Design the chest cover of a 380 mm tall robot, 300 a year. It hides and guards the battery, shows a heartbeat trace as the maker's emblem, and must take a 55 N knock without staying bent. Heights count from the hip axes and widths from the centre plane. The cover rests on three M2 standoffs, at (±35.5, 84) and (0, 21), whose ends stand 20 mm ahead of the torso frame. The frame is 120.4 mm wide and its deck lies at height 94. The battery's holder fills the space behind, from 26.5 to 82 mm high, and comes within 1.5 mm of the plane of the standoffs' ends. The robot falls on hall floors, and users take the cover off to reach the battery.

A cover that is mostly shape can be thin: aluminium sheet, 1.5 mm thick for the emblem's sake, laser cut and bent, then powder coated. The sides are bent first and the 30° facets after them. The facets bring the flat front, 90 mm wide, out to the frame's 120.4 mm, and they stiffen it. The sides stop 0.3 mm short of the frame, so that the cover sits only on its three screws.

The emblem is a slit 1 mm wide and 65 mm long, cut in the same laser pass. It weakens the middle. As a strip between upper and lower screws the plate sees 55 × 63 / 4 = 870 N mm, and beside the slit about 60 mm of sheet is left, which gives 39 MPa against a yield of 193. The single lower screw makes the true peak higher, so this needs a test. The weakest place is above the slit, and it sets the thickness: only 15 mm of sheet lies between the trace's peak and the notch in the upper edge, and a knock there, as on a strip between the two upper screws, gives 55 × 30.5 × 40.5 / 71 = 957 N mm. In 1 mm sheet that would be about 380 MPa, twice the yield. Sheet of 1.5 mm brings it down to 170 MPa, 12% under the yield, so the test should strike there too. Each side also has a 3 × 25 mm strap slot.

CAD program (CadQuery, mm):

```python
"""Chest plate. Its y is the torso's z and its x runs against the torso's; its outer face lies on z = 0."""

import math
import cadquery as cq

SHEET = 1.5  # frame; every inside bend radius is one thickness
THIN = 1.5  # chest plate; at 1.0 a knock above the emblem would leave it bent
COAT = 0.05  # powder, on each face
M2_CLEAR = 2.4
SERVO_HEIGHT = 40.4
SERVO_FACE = SERVO_HEIGHT / 2
DISC_FACE = 24.5
YOKE_REACH = 24
SHOULDER_X = 87
SHOULDER_SERVO_X = SHOULDER_X - YOKE_REACH - DISC_FACE
SIDE_X = SHOULDER_SERVO_X + SERVO_FACE  # inside of a side plate
INSIDE_Y = SERVO_FACE + COAT  # inside of the front and the rear plate, whose coat lies on the hip servos
TORSO_X, TORSO_Y = SIDE_X + SHEET, INSIDE_Y + SHEET  # outside of the frame
DECK_Z = 94
COVER_POST = 20
COVER_Y = TORSO_Y + COVER_POST  # inside of the chest plate
COVER_GAP = 0.3  # from a cover's sides to the frame
CHEST_FLAT, CHEST_FACET = 45.5, 30  # half width, and the facets' angle
CHEST_TIP_Z, CHEST_CORNER_Z, CHEST_SIDE_Z = 13.5, 31, 35
COLLAR_NOTCH = (43, 10)
CHEST_SCREWS = [(-35.5, 84), (35.5, 84), (0, 21)]
STRAP_SLOT, STRAP_SLOT_Y, STRAP_SLOT_Z = (3, 25), 27, 63
HEARTBEAT, HEARTBEAT_Z, HEARTBEAT_WIDTH = [(-32, 0), (-10, 0), (-5, 8), (4, -8.5), (8.5, 0), (32, 0)], 62.5, 1.0


def around(pivot, radius, angle):
    """The point (x, z) at a radius from a bend's pivot, once the sheet has turned by angle."""
    return pivot[0] + radius * math.sin(angle), pivot[1] - radius * math.cos(angle)


def bend(pivot, start, end, width):
    """A bend about pivot (x, z) that turns the sheet from start to end, and reaches down from the deck by width."""
    middle = (start + end) / 2
    return (
        cq.Workplane("XZ", origin=(0, DECK_Z, 0))
        .moveTo(*around(pivot, 2 * THIN, start))
        .threePointArc(around(pivot, 2 * THIN, middle), around(pivot, 2 * THIN, end))
        .lineTo(*around(pivot, THIN, end))
        .threePointArc(around(pivot, THIN, middle), around(pivot, THIN, start))
        .close()
        .extrude(width)
    )


def both_sides(points):
    """The right half of an outline, and its mirror image."""
    return [*points, *[(-x, y) for x, y in reversed(points) if x]]


facet = math.radians(CHEST_FACET)
first, second = 2 * THIN * math.tan(facet / 2), 2 * THIN * math.tan((math.pi / 2 - facet) / 2)  # what each bend takes off a wall
slant = (TORSO_X - CHEST_FLAT) / math.cos(facet)
half, run = CHEST_FLAT - first, slant - first - second
root = COVER_Y + THIN - slant * math.sin(facet) - second  # where the sides begin

front = (
    cq.Workplane("XY")
    .polyline(both_sides([(0, CHEST_TIP_Z), (half, CHEST_CORNER_Z), (half, DECK_Z), (COLLAR_NOTCH[0] / 2, DECK_Z), (0, DECK_Z - COLLAR_NOTCH[1])]))
    .close()
    .extrude(THIN)
    .edges("|Z")
    .filter(lambda e: abs(e.Center().x) < 0.01)
    .fillet(2)
)
screws = cq.Workplane("XY").pushPoints(CHEST_SCREWS).circle(M2_CLEAR / 2).extrude(THIN)
slit = (
    cq.Workplane("XY")
    .polyline([(-x, HEARTBEAT_Z + z) for x, z in HEARTBEAT])
    .offset2D(HEARTBEAT_WIDTH / 2)
    .extrude(THIN)
)
front = front.cut(screws).cut(slit)

inner = (half, 2 * THIN)  # pivots of the two bends
outer = (half + run * math.cos(facet), 2 * THIN + run * math.sin(facet))

wing_x, wing_z = around(inner, 2 * THIN, facet)
wing_plane = cq.Plane(
    origin=(wing_x, 0, wing_z),
    xDir=(math.cos(facet), 0, math.sin(facet)),
    normal=(-math.sin(facet), 0, math.cos(facet)),
)
wing = (
    cq.Workplane(wing_plane)
    .polyline([(0, CHEST_CORNER_Z), (run, CHEST_SIDE_Z), (run, DECK_Z), (0, DECK_Z)])
    .close()
    .extrude(THIN)
)

side = (
    cq.Workplane("YZ", origin=(TORSO_X - THIN, 0, 0))
    .moveTo(CHEST_SIDE_Z, outer[1])
    .rect(DECK_Z - CHEST_SIDE_Z, root - TORSO_Y - COVER_GAP, centered=False)
    .extrude(THIN)
    .edges("|X and >Z")
    .fillet(1)
)
strap_slot = (
    cq.Workplane("YZ", origin=(TORSO_X - THIN, 0, 0))
    .center(STRAP_SLOT_Z, outer[1] + root - STRAP_SLOT_Y)
    .slot2D(STRAP_SLOT[1], STRAP_SLOT[0])
    .extrude(THIN)
)

flank = (
    bend(inner, 0, facet, DECK_Z - CHEST_CORNER_Z)
    .union(wing)
    .union(bend(outer, facet, math.pi / 2, DECK_Z - CHEST_SIDE_Z))
    .union(side.cut(strap_slot))
)

result = front.union(flank).union(flank.mirror("YZ"))
```
